This gear drives the blade spindle of a stone saw. It sits on a 90.06 mm shaft seat and meshes with a 21-tooth pinion of module 5 whose axis is 160 mm away. It passes 2,200 N m, with peaks of 4,400, at 301 rpm in splashing oil.

Measure along the shaft from the ring that the hub presses on. The pinion's teeth run from 37.5 to 118.5 mm. The shaft ends at 91.5, and a clamping disc, 119.9 across and 20 thick, seats at 93.5. The shaft seat is drawn at 90.06 to show a middling shrink, but is made to 90 s6, which is 90.071 to 90.093 mm. It holds a key 25 wide and 80 long, from 5.75 to 85.75 mm, whose top is 50 mm from the axis. Around the pinion's axis a bearing boss of 77 mm radius reaches to 27.5. The case leaves a radius of 117 mm, and its cover stands at 123.5. One per machine, 100 a year.

A centre distance of 160 at module 5 needs 64 teeth in all, so this wheel has 43. Its tip diameter is 225 mm, inside the case.

The bearing boss overlaps the toothed rim, so the teeth start at 40.5 mm, 13 behind it. A hub of 146 mm diameter bridges that length and passes the boss with 10 mm to spare. The teeth are 75 mm wide and lie within the pinion's. A recess 122 across and 22 deep takes the clamping disc.

At peak torque the teeth carry 4,400 / 0.1075 = 41 kN, or 109 N/mm² over face and module. That calls for case-hardened 16MnCr5. The wheel is turned and hobbed, hardened, then ground in the bore.

The bore is 90, so 0.06 mm of shrink gives about 43 N/mm² of pressure. At a friction of 0.12 it grips some 6 kN m, before the keyway's loss. With the bore ground to H7 and the seat at s6, though, the shrink can be as little as 0.036 mm. That grips 3.6 kN m, or 3.3 after the keyway's loss, which is under the peak. The 25 mm key must then carry the other 1.1 kN m: 24 kN on 5 x 55 mm of flank, or some 90 N/mm², which it bears.

The part in build123d (millimetres):

```python
"""Spindle wheel."""

import math
from functools import cache
from build123d import *

KEYS = {28: (8, 7, 4), 35: (10, 8, 5), 45: (14, 9, 5.5), 65: (18, 11, 7), 70: (20, 12, 7.5), 90: (25, 14, 9)}  # DIN 6885 by shaft: width, height, depth in the shaft
PRESSURE_ANGLE, BACKLASH = 20, 0.2
FLANGE_HUB_D = 140
BLADE_PILOT = 120
SPINDLE_BEARING = (110, 170, 38, 38, 29)
HUB_SEAT_D = 90
SETTING_RING_T = 4.5
CUP_Y = (-475, 451)  # backs of the spindle's cups
WHEEL_RECESS = 22
GEAR_MODULE = 5
GEAR_TEETH = (21, 43)
WHEEL_Y = (534, 609)


def block(xs, ys, zs, mode=Mode.ADD):
    (x0, x1), (y0, y1), (z0, z1) = sorted(xs), sorted(ys), sorted(zs)
    with Locations((x0, y0, z0)):
        Box(x1 - x0, y1 - y0, z1 - z0, align=Align.MIN, mode=mode)


def about(size, middle=0):
    return middle - size / 2, middle + size / 2


def turned(profile):
    """A round piece from its half section, (radius, z)."""
    with BuildPart() as piece:
        with BuildSketch(Plane.XZ):
            Polygon(*profile, align=None)
        revolve(axis=Axis.Z)
    return piece.part


def stepped(outside, inside=(), edge=1):
    """Half section from steps (diameter, z0, z1) that rise in z; the outer corner of every step has a lead-in."""
    def contour(steps, way):
        points = []
        for k, (d, z0, z1) in enumerate(steps):
            r, free = d / 2, [not 0 <= n < len(steps) or way * (d - steps[n][0]) > 2 * edge for n in (k - 1, k + 1)]
            points += [(r - way * edge, z0), (r, z0 + edge)] if free[0] else [(r, z0)]
            points += [(r, z1 - edge), (r - way * edge, z1)] if free[1] else [(r, z1)]
        return points
    return contour(outside, 1) + (contour(inside, -1)[::-1] or [(0, outside[-1][2]), (0, outside[0][1])])


@cache
def tooth_gaps(module, teeth, z0, z1):
    """What the hob takes out: involute flanks and trochoid roots; one gap is centred on +x."""
    r, angle, tip = module * teeth / 2, math.radians(PRESSURE_ANGLE), 0.2 * module
    sunk, half = 1.25 * module - tip, math.pi * module / 4 + BACKLASH / 2
    corner = half - sunk * math.tan(angle) - tip / math.cos(angle)

    def rolled(radial, across, roll):
        return Vector(radial, across).rotate(Axis.Z, -math.degrees(roll / r))
    root = [rolled(r - sunk - tip * math.sin(a), sunk / math.tan(a) + tip * math.cos(a), sunk / math.tan(a) - corner) for a in (*map(math.radians, (90, 65, 45, 32, 25)), angle)]
    depths = [sunk + tip * math.sin(angle) - k * 0.44 * module for k in range(1, 6)]
    flank = [root[-1], *(rolled(r - h, h / math.tan(angle), h / math.tan(angle) - half + h * math.tan(angle)) for h in depths)]
    with BuildPart() as gaps:
        with BuildSketch(Plane.XY.offset(z0), mode=Mode.PRIVATE) as gap:
            with BuildLine():
                Spline(*root)
                Spline(*flank)
                Polyline(flank[-1], (r + 2 * module, flank[-1].Y), (r + 2 * module, 0))
                Line(root[0], (root[0].X, 0))
                mirror(about=Plane.XZ)
            make_face()
        with BuildSketch(Plane.XY.offset(z0)):
            with PolarLocations(0, teeth):
                add(gap.sketch_local)
        extrude(amount=z1 - z0)
    return gaps.part


def keyway_top(bore):
    return round(bore / 2 + KEYS[bore][1] - KEYS[bore][2] + 0.3, 1)


def cut_hub_keyway(bore, z0, z1):
    block((0, keyway_top(bore)), about(KEYS[bore][0]), (z0 - 1, z1 + 1), Mode.SUBTRACT)


def tip_diameter(module, teeth):
    return module * (teeth + 2)


CONE_Y = (CUP_Y[0] - SPINDLE_BEARING[2], CUP_Y[1] + SPINDLE_BEARING[2])
WHEEL_HUB_Y = CONE_Y[1] + SETTING_RING_T
WHEEL_L = WHEEL_Y[1] - WHEEL_HUB_Y
WHEEL_FACE, WHEEL_BORE_L = (WHEEL_Y[0] - WHEEL_HUB_Y, WHEEL_L), WHEEL_L - WHEEL_RECESS
WHEEL_SECTION = stepped([(FLANGE_HUB_D + 6, 0, WHEEL_FACE[0]), (tip_diameter(GEAR_MODULE, GEAR_TEETH[1]), *WHEEL_FACE)], [(HUB_SEAT_D, 0, WHEEL_BORE_L), (BLADE_PILOT + 2, WHEEL_BORE_L, WHEEL_L)])
section = WHEEL_SECTION
module = GEAR_MODULE
teeth = GEAR_TEETH[1]
face = WHEEL_FACE
bore = HUB_SEAT_D

with BuildPart() as wheel:
    add(turned(section))
    add(tooth_gaps(module, teeth, *face), mode=Mode.SUBTRACT)
    cut_hub_keyway(bore, 0, max(z for _, z in section))

result = wheel.part
```
